A toothed belt must not climb off its pulley, so each side of the pulley gets a ring that guides it; that makes 3,000 rings a year, for dry and dusty indoor use. The ring lies against the end face of the teeth, which measure 96.6 mm over the tips, and is centred on a shoulder 87.8 mm across and 1 mm high, over which a lip of the pulley is then rolled out to 90 mm. The belt is 15 mm wide on a 17 mm face, its back runs at 99.2 mm diameter and it may wander sideways as it runs in, while bolt heads come to within 53 mm of the axis and a fixed plate stands 3 mm from the end face of the teeth.

The shoulder is 1 mm high, so 1 mm sheet fills it and the rolled lip clamps the ring tight. I use DC01 steel, laser-cut and then flared in a press, with zinc plating against rust. It keeps one thickness throughout.

The 88 mm bore slips over the shoulder with 0.2 mm of play, and the lip overlaps it by 1 mm all round.

The outside diameter is 104 mm. That stands 2.4 mm above the belt's back and stays 1 mm inside the nearest bolt heads. From 99 mm outward the rim leans away from the belt by 0.6 mm, so a belt that runs in off line meets a slope first and not a sharp edge. Thickness and flare add up to 1.6 mm, which leaves 1.4 mm to the fixed plate.

CAD program (build123d, mm):

```python
"""Pulley flange."""

from build123d import *

RIM_D, RIM_BORE, RIM_T, RIM_FLARE_D, RIM_FLARE = 104, 88, 1, 99, 0.6  # the belt's flanges


def turned(*outline):
    """A solid of revolution about z, from (radius, z) corners."""
    with BuildPart() as body:
        with BuildSketch(Plane.XZ):
            Polygon(*outline, align=None)
        revolve(axis=Axis.Z)
    return body.part


def flange_side():
    """The side toward the belt, from the bore outward."""
    return [(RIM_BORE / 2, 0), (RIM_FLARE_D / 2, 0), (RIM_D / 2, RIM_FLARE)]


result = turned(*flange_side(), *[(r, z + RIM_T) for r, z in reversed(flange_side())])
```
